Design the horizontal member that joins the middle lamp of a three-light pendant to an outer one. Distances run from the middle lamp's axis.

- Lamp housings: upright cylinders, 72 mm across, at 0 and 452.5 mm. A hollow screw inside each pulls it against the member's end. Neither housing may turn about the member. The middle one is slid up between two of these members once the frame is finished.
- Threaded bushes for those screws: 15.75 mm across, 12 mm long, one inside each end.
- Two tees, bored 18.1 mm, slide on to 74 and 281 mm. Through the top of each comes a 10 mm upright that ends 7 mm above the member's axis.
- A 5 mm wire sleeve runs inside.

The upright at 281 mm holds the member up; the outer lamp pulls down with 70 N in the worst case. The steel frame is torch-brazed and plated as a whole. 3,000 a year.

Wires inside and bushes in the ends call for a tube: mild steel, 18 mm across with a 1 mm wall. It slides through the tees with 0.1 mm of play, and its 16 mm bore takes the bushes with room for braze.

The ends are coped on a mill to a 36 mm radius, the housings' own. Pulled into such a hollow, a round housing sits square and can't turn about the bar. The inner cope is set back 0.4 mm, so the middle housing slides in freely before its screws draw the ends together.

Two 10.1 mm holes at 74 and 281 mm go through the top wall only. The underside stays whole and clean.

The worst section is the hole at 281 mm. There 70 N × 171.5 mm = 12 N·m acts on 115 mm³, which gives 104 MPa even without the tee's help. Mild steel yields at 235 MPa.

CAD program (FreeCAD, mm):

```python
"""Bar."""

import FreeCAD as App
import Part
from FreeCAD import Vector

PITCH = 452.5
POST_Y = 281
YOKE_Y = 74
BRAZE_GAP = 0.1
COPE_PLAY = 0.4  # a side: the middle housing slides up between the bars, and its nipples then draw the springy frame in
SHELL_T = 1
BODY_R = 35
BAR_D, BAR_WALL = 18, 1
YOKE_D = 10
COPE_R = BODY_R + SHELL_T

Y_AXIS = Vector(0, 1, 0)

bar = Part.makeCylinder(BAR_D / 2, PITCH, Vector(0, 0, 0), Y_AXIS)
bore = Part.makeCylinder(BAR_D / 2 - BAR_WALL, PITCH, Vector(0, 0, 0), Y_AXIS)
bar = bar.cut(bore)

# coped to the housings, which so can't turn
for y in (COPE_PLAY, PITCH):
    bar = bar.cut(Part.makeCylinder(COPE_R, 2 * BAR_D, Vector(0, y, -BAR_D)))

# yoke holes, through the upper wall only
for y in (YOKE_Y, POST_Y):
    bar = bar.cut(Part.makeCylinder((YOKE_D + BRAZE_GAP) / 2, BAR_D, Vector(0, y, 0)))

result = bar
Part.show(result)
```
